The robot's carriage is a 40 mm thick plate that rides on rails. Along each side, the gap under the plate shows the spacers and the grease lines, which chips and hoses can catch. Please design a cover for this gap; two equal ones sit end to end on each side.

Take the front end and the top face of the plate as datum. The plate's edge has M8 threads 20 mm below the top, in pairs 260 mm apart, centred 220 and 668 mm from the front. A switch bracket begins at 895 mm. The spacers stand 12 mm inside the edge. The runner blocks begin 132 mm below the top, and their grease fittings, from 140 mm down, must stay in reach. No load but a knock. We need 240 a year.

This is a flat guard with no load, so I cut it from 2 mm DC01 sheet by laser and paint it. It needs no bend, because the plate's edge holds it flat and the spacers stand 12 mm further in.

It is 440 x 130 mm. Two of them with an 8 mm gap take 888 of the 895 mm up to the switch bracket. The top edge is level with the plate's top. The lower edge ends 130 mm down, 2 mm above the runner blocks, so the gap is covered and the grease fittings stay free.

Two 9 mm holes, 260 mm apart and 20 mm below the top edge, take M8 button screws with 0.5 mm of play all round. The corners are rounded to 4 mm for the hands of whoever greases the rails. The shape is symmetrical from left to right, so one piece fits all four places.

The model, in FreeCAD:

```python
"""Skirt. The origin lies midway between the two screw holes, on the face that meets the plate's edge, 20 mm below the plate's top; y points up and z outward."""

import FreeCAD as App
import Part
from FreeCAD import Vector

CLEAR = {3: 3.4, 4: 4.5, 5: 5.5, 6: 6.6, 8: 9, 10: 11, 12: 13.5, 16: 17.5, 20: 22}  # ISO 273 medium
SHEET = 2
DECK_T = 40
SKIRT = (440, 130)
SKIRT_SCREWS = [Vector(-130, 0, 0), Vector(130, 0, 0)]


def make_skirt():
    wide, high = SKIRT
    skirt = Part.makeBox(wide, high, SHEET, Vector(-wide / 2, DECK_T / 2 - high, 0))
    corners = [e for e in skirt.Edges if abs(e.Length - SHEET) < 1e-6]
    skirt = skirt.makeFillet(4, corners)
    holes = [Part.makeCylinder(CLEAR[8] / 2, SHEET, place) for place in SKIRT_SCREWS]
    return skirt.cut(holes)


result = make_skirt()
Part.show(result)
```
